This arm turns a motor's rotation into a long swing that drives a tobacco spoon. Positions are from its pivot, along the arm, in mm.

- Pivot: a screw with a 4.5 shoulder. The gap under its head is 2.4.
- Roller: 9 across and 2.3 long, on a crank of 18 throw whose centre is 32 from the pivot. It drives the arm from within and must run freely for full turns.
- Output: a rivet with a 3 mm tail at 80.
- Home switch: at one end of the swing, the arm's edge presses a button at 60 along and 8.5 to one side.
- In a jam the motor holds 2.2 N m. With the roller 32 from the pivot that is 435 N square to the arm, and nothing may bend for good.

The joints are greased. Volume: 50,000 a year.

The roller moves between 14 and 50 mm from the pivot, so the arm needs a slot with centres from 13.5 to 50.5 mm. It is 9.15 mm wide, for free running on a 9 mm roller.

The switch sets the edge 8.5 mm off centre. I make both sides alike, 17 mm in all, which leaves a rail of 3.9 mm on each side of the slot. Thickness is 2 mm, with 0.4 mm of play under the pivot screw's head.

The jam decides the material. One rail, taken as a beam 37 mm long and fixed at both ends, sees 435 × 37 / 8 = 2,010 N mm, or about 390 MPa. Soft C45 would take a set. The arm is therefore blanked from C45, hardened and tempered to 38 HRC, then zinc plated. The ends taper towards the pivot and the output rivet, where less width is needed.

CAD program (CadQuery, mm):

```python
"""Slotted arm."""

import cadquery as cq

TAIL_D = 3
PIVOT = (-16, 43)
MOTOR = (-16, 11)
THROW = 18
ARM_L = 80
ARM_W = 17
ARM_T = 2
ROLLER_D = 9
PIVOT_D = 4.5
ARM = [(-5.6, -5.6, 5), (9, -ARM_W / 2, 20), (64, -ARM_W / 2, 20), (ARM_L + 5, -4.8, 4),
       (ARM_L + 5, 4.8, 4), (64, ARM_W / 2, 20), (9, ARM_W / 2, 20), (-5.6, 5.6, 5)]
ARM_SLOT = (PIVOT[1] - MOTOR[1], 2 * THROW + 1, ROLLER_D + 0.15)  # middle, length between centres, width
ARM_HOLES = [(0, 0, PIVOT_D + 0.15), (ARM_L, 0, TAIL_D + 0.1)]


def stamping(corners, t, holes):
    """A flat piece with holes (x, y, d)."""
    part = cq.Workplane("XY").polyline([c[:2] for c in corners]).close().extrude(t)
    for x, y, r in corners:
        part = part.edges("|Z").edges(cq.selectors.NearestToPointSelector((x, y, t / 2))).fillet(r)
    for x, y, d in holes:
        part = part.cut(cq.Workplane("XY").center(x, y).circle(d / 2).extrude(t))
    return part


middle, length, width = ARM_SLOT
slot = cq.Workplane("XY").center(middle, 0).slot2D(length + width, width).extrude(ARM_T)
arm = stamping(ARM, ARM_T, ARM_HOLES).cut(slot)

result = arm
```
